If a robot's main axis runs past its end at full speed, 2.6 kJ must go somewhere. This piece takes it, and it is the only one that may be spoiled.

It stands in an upright blind socket in the base, 40 mm in bore and 60 mm deep. An M8 set screw enters through the socket's wall 30 mm below the mouth. All heights count from that mouth. A hard steel dog on the turning part, leaning at 35°, must meet the piece about 80 mm up and 12 mm off its axis, from either side. Other turning parts pass 103 mm up. Only the dog's recess is higher: with the dog unscrewed and the recess turned over the socket, 164 mm is free above the mouth. A trough in the base leaves room for the piece to lean over by 45° each way.

The owner must be able to change it on site with hand tools. We build 1,500 a year, plus spares.

A hard pin would pass the blow on to the base, so this one is soft: S355, turned from bar and left unhardened.

The shank is 39.8 mm thick. Bar over 40 mm thick yields at 335 MPa. Fully yielded, the shank resists 39.8³ / 6 × 335 = 3.5 kN m, so 2.6 kJ bends it by 2.6 / 3.5 = 0.74 rad, or 42°, within the trough's 45°. The dog tapers, so the face that meets the pin leans at 40° and also presses it down. Before friction, the first push is 3.5 / (0.080 × cos 40° − 0.012 × sin 40°) = 65 kN, of which 50 kN goes sideways, and more as the steel work-hardens.

The full thickness runs on to 10 mm above the mouth. From there the pin tapers to 24 mm, which puts its side 12 mm off the axis where the dog arrives. With this taper the section at the mouth still yields first. The pin stands 81 mm proud, 22 mm below the parts that pass over it.

It has 0.2 mm of play in the socket and a chamfer at the foot, so a new one drops in. It is 141 mm long, so the dog must come off first and its recess be turned over the socket. The set screw bears on the plain round shank, and either side can face the dog.

CAD program (CadQuery, mm):

```python
"""Stop pin, upright. Its z counts from the base's underside; the socket's mouth is at z = 165."""

import cadquery as cq

PIN_D = 40
PIN_TIP_D = 24
PIN_FOOT = 105
PIN_ROOT = 165
PIN_TIP = 246

result = (
    cq.Workplane("XZ")
    .moveTo(0, PIN_FOOT)
    .lineTo(PIN_D / 2 - 1.1, PIN_FOOT)
    .lineTo(PIN_D / 2 - 0.1, PIN_FOOT + 1)
    .lineTo(PIN_D / 2 - 0.1, PIN_ROOT + 10)
    .lineTo(PIN_TIP_D / 2, PIN_TIP - 1)
    .lineTo(PIN_TIP_D / 2 - 1, PIN_TIP)
    .lineTo(0, PIN_TIP)
    .close()
    .revolve(360, (0, 0, 0), (0, 1, 0))
)
```
